The upright foreline duct of a diffusion pump is open at its foot once it has been welded to the pump. It needs a floor that also anchors the oil baffle.
- Duct: mild steel tube with a bore of 86 mm. Its lower edge is the datum.
- A side port opens into the duct, with its lowest point 19.5 above the datum. Oil that lands on the floor must run out there.
- The floor goes in last, from below, and is joined from below.
- The baffle's rod stands in the middle. It is 8 across, with an M6 end 10 long, of which the last 7 are threaded.
- Air rushing out during roughing pulls the rod up, with at most 580 N.
- There is vacuum above and 1 bar below. The rod's thread must not open a leak.
- 150 pieces a year.

Oil must leave by the port, so the floor's top has to lie no lower than the port's edge at 19.5. The joint is made from below, so the underside should end level with the tube. Together these give a disc 20 thick.

Its blank is laser-cut from S235 plate, which welds to the duct without trouble. The rim is then turned to size, as a laser's cut through 20 mm strays by some tenths. At 85.6 across it slips into the bore with 0.2 mm all round.

The same thickness makes room for a blind thread. The M6 hole has 12 mm of full thread and 3 more of tap drill, and 5 mm of solid steel stays below it. The rod's 10 mm end goes right in, until its shoulder seats. Seven millimetres of engaged thread carry the pull easily: 580 / (π × 6 × 7 / 2) = 9 MPa in shear.

The model, in CadQuery:

```python
"""Riser floor."""

import cadquery as cq

PITCH = {3: 0.5, 4: 0.7, 5: 0.8, 6: 1, 10: 1.5}
RISER_R = 45
RISER_T = 2
RISER_FLOOR_R, RISER_FLOOR_T = RISER_R - RISER_T - 0.2, 20  # its top is 0.5 above the port's lowest point, so that it drains
SPIGOT_D = 6
SPIGOT_TAP = 12


def tapped_hole(body, d, depth):
    return (
        body.faces(">Z").workplane().hole(d, depth)
        .faces(">Z").workplane().hole(d - PITCH[d], depth + 3 * PITCH[d])
    )


floor = cq.Workplane("XY").circle(RISER_FLOOR_R).extrude(RISER_FLOOR_T)
floor = tapped_hole(floor, SPIGOT_D, SPIGOT_TAP)

result = floor
```
